Spray liquid leaves a drone's tank through this part, which is welded into the sump from below. The sump's floor is 3 mm HDPE with a 16 mm hole, and its underside is the datum. A hose elbow screws in from underneath: G1/4 thread, 7 mm long, with a 16 mm hexagon and a sealing ring under it. A thimble strainer must be held in place by the elbow and come out downwards for cleaning. Its collar is 11.6 mm across and 5.7 mm thick, and its 9.7 mm body stands 28 mm above the collar. The liquid is farm chemical in water at 0.02 bar; hoses tug at the elbow. Supply 200 a year.

It has to weld to an HDPE tank and resist the same chemicals, so it is HDPE too, turned from bar for spin welding. A 15.8 mm spigot centres it in the hole and ends flush with the floor's inside, so it adds no rim to hold back liquid. The 28 mm flange gives the weld its width against tugs on the hose.

From below, the port is drilled 11.8 mm wide and 13 mm deep, and threaded G1/4 for 9 mm, 2 mm more than the elbow needs. Above it the bore narrows to 10 mm. The strainer's body passes, but its collar stops on that step, 3 mm below the sump. The elbow's end then shuts the collar in with 0.3 mm of play.

The 19 mm body leaves 2.9 mm of wall round the thread and a flat end face for the elbow's sealing ring.

CAD program (CadQuery, mm):

```python
"""Tank outlet. Spin-welded into the sump."""

import cadquery as cq

LEAD_IN = 0.5
G14 = 13.16
G14_CORE = 11.8
TANK_WALL = 3
OUTLET_HOLE = 16
OUTLET_D, OUTLET_L, OUTLET_FLANGE, OUTLET_FLANGE_T, OUTLET_BORE, OUTLET_THREAD = 19, 16, 28, 3, 10, 9
OUTLET_CORE = 13

spigot_d = OUTLET_HOLE - 0.2
spigot = cq.Workplane("XY").circle(spigot_d / 2).extrude(TANK_WALL).faces(">Z").edges().chamfer(LEAD_IN)
flange = cq.Workplane("XY").circle(OUTLET_FLANGE / 2).extrude(-OUTLET_FLANGE_T).faces("<Z").edges().chamfer(1)

outlet = (
    cq.Workplane("XY")
    .circle(OUTLET_D / 2)
    .extrude(-OUTLET_L)
    .faces("<Z")
    .edges()
    .chamfer(0.5)
    .union(flange)
    .union(spigot)
    .faces("<Z")
    .workplane(origin=(0, 0, 0))
    .hole(OUTLET_BORE)
    .faces("<Z")
    .workplane(origin=(0, 0, 0))
    .hole(G14, OUTLET_THREAD)  # G1/4
    .faces("<Z")
    .workplane(origin=(0, 0, 0))
    .hole(G14_CORE, OUTLET_CORE)
)

result = outlet
```
